Two plastic covers close the belt drives on a robot's wrist. Each needs a seal against its casting, to IP54.

From the axis of the front pulley, x forward:

- The cover's rim is 82 mm wide: round in front with 41 mm radius, straight back to x -245, with rear corners of 22 mm radius.
- The recess that it closes is 64 mm wide, round in front with its edge at x 32, and ends at x -238.
- Eight M3 screws stand at y ±35.5 and x -4, -76, -148 and -220. Round each, a collar of 5.8 mm on the cover rests on the casting and holds the rim 1 mm off it.
- The cover is a hollow shell only 2.5 mm thick. It meets the seal with the edge of its wall and a boss of 11 mm round each screw, and must not bow between screws.
- The belts run inside the recess, at least 10 mm from its edge.
- Covers come off for service, and the seal is reused.
- 2,000 a year.

The 1 mm gap is fixed by the collars, and the thin cover can press only lightly between screws 72 mm apart. Solid rubber would bow it. Closed-cell foam, 1.5 mm thick, is squeezed by a third at little force and springs back for reuse.

The band is 12.2 mm wide. Between the screws at most 2.5 mm of it is squeezed, under the edge of the cover's wall. Outside, it passes the cover's rim by 0.6 mm, so a small error in laying it never leaves the rim bare. Inside, it overhangs the recess by 2.6 mm along the sides, still well clear of the belts. The screws then run along the band's middle.

Holes of 6 mm slip over the 5.8 mm collars, which also locate the gasket while the cover goes on. They leave 3.1 mm of foam on each side. On the inner side only 0.5 mm of that lies on the casting, so the outer side has to do the sealing. A steel-rule die cuts outline and holes from sheet in one stroke.

The model, in CadQuery:

```python
"""Wrist gasket."""

import cadquery as cq

GASKET_T = 1.5
WRIST_COVER_R = 41
WRIST_COVER_BACK = -245
WRIST_COVER_SCREWS = [(x, y) for x in (-4, -76, -148, -220) for y in (-35.5, 35.5)]
HOLE_D = 6


def cover_plate(inset):
    r, back = WRIST_COVER_R - inset, WRIST_COVER_BACK + inset
    return (
        cq.Workplane("XY")
        .polyline([(r, r), (back, r), (back, -r), (r, -r)])
        .close()
        .extrude(GASKET_T)
        .edges("|Z and >X")
        .fillet(r - 0.2)
        .edges("|Z and <X")
        .fillet(22 - inset)
    )


outer = cover_plate(-0.6)
inner = cover_plate(11.6)
holes = cq.Workplane("XY").pushPoints(WRIST_COVER_SCREWS).circle(HOLE_D / 2).extrude(GASKET_T)

result = outer.cut(inner).cut(holes)
```
